A seabed station carries a stack of three coated hard-lead bricks as ballast, each 200 mm long, 100 wide and 50 high. Two M8 screws come up through the stack, 60 mm to either side of the middle of its length, and end in lock nuts without washers. We need the piece between those nuts and the top brick, so that the lead isn't crushed and the stack stays tight. Allow 2 kN of pull in each screw. The screws are 180 mm long and have already passed 165 mm of sill and lead when they reach this piece; the nut needs 9.2 mm. Along one side of the stack runs a steel bearer, its flank 12.5 mm from the line of the screws and its underside 3 mm above the lead. It spends six months at a time in seawater, and two are needed a year.

An M8 nut standing straight on the brick bears on about 70 mm², so 2 kN would press on the lead with nearly 30 MPa. Lead creeps under that and the screw goes slack. One bar under both nuts, as long as the brick, spreads 4 kN over about 4,900 mm², or 0.8 MPa on average.

It doesn't press evenly, though. That would put 16 N m on a 5 mm bar at each hole, and 240 MPa in the 16 mm of width left there, more than the 205 MPa or so at which 316 yields. The bar flexes instead and presses hardest round the nuts: if the pull spreads at 45 degrees through the steel, 2 kN lands on about 350 mm², or nearly 6 MPa. That is a fifth of what the bare nut would give, but lead can still creep slowly under it, and the screws can lose pull while the station is down. The lock nuts keep their place on the thread; they must be tightened again before each launch.

That doesn't keep the stack tight for six months, so as drawn this need is missed. At 2 kN a screw is stretched by only some 0.04 mm, and the bar need sink no further than that to free it. The bar can stay, but each nut needs stainless disc springs under it: four pairs of 16 x 8.2 x 0.9 mm, the two of a pair nested and the pairs set against each other, with an M8 washer on top. They give about 1 mm at 2 kN, so that 0.2 mm of sinking costs about a fifth of the pull. Bar, springs, washer and nut take under 25 mm, so the screws must be 200 mm long, which leaves 35 mm above the lead.

The screw leaves 15 mm above the lead and the nut takes 9.2, so the bar can be 5 mm thick with the thread still through the nut. At 25 mm wide it leaves 8 mm of metal beside each 9 mm clearance hole and carries the whole nut. With the holes on its middle line it can't be wider, for its edge already just meets the bearer; the 0.5 mm of play round each screw lets it be pushed clear before the nuts are tightened. The holes are 120 mm apart.

Stainless steel 316 suits the seawater. Flat bar of this section is a stock size, so the piece is sawn to 200 mm and drilled twice, then painted.

CAD program (CadQuery, mm):

```python
"""Trim bar."""

import cadquery as cq

CLEAR = {3: 3.4, 4: 4.5, 5: 5.5, 6: 6.6, 8: 9, 10: 11, 12: 13}
LEG = 25
BRICK = (100, 200, 50)
BRICK_HOLE = 60
TRIM_BAR_T = 5
width = LEG
height = TRIM_BAR_T

result = (
    cq.Workplane("XY")
    .box(width, BRICK[1], height, centered=(True, True, False))
    .pushPoints([(0, -BRICK_HOLE), (0, BRICK_HOLE)])
    .circle(CLEAR[8] / 2)
    .cutThruAll()
)
```
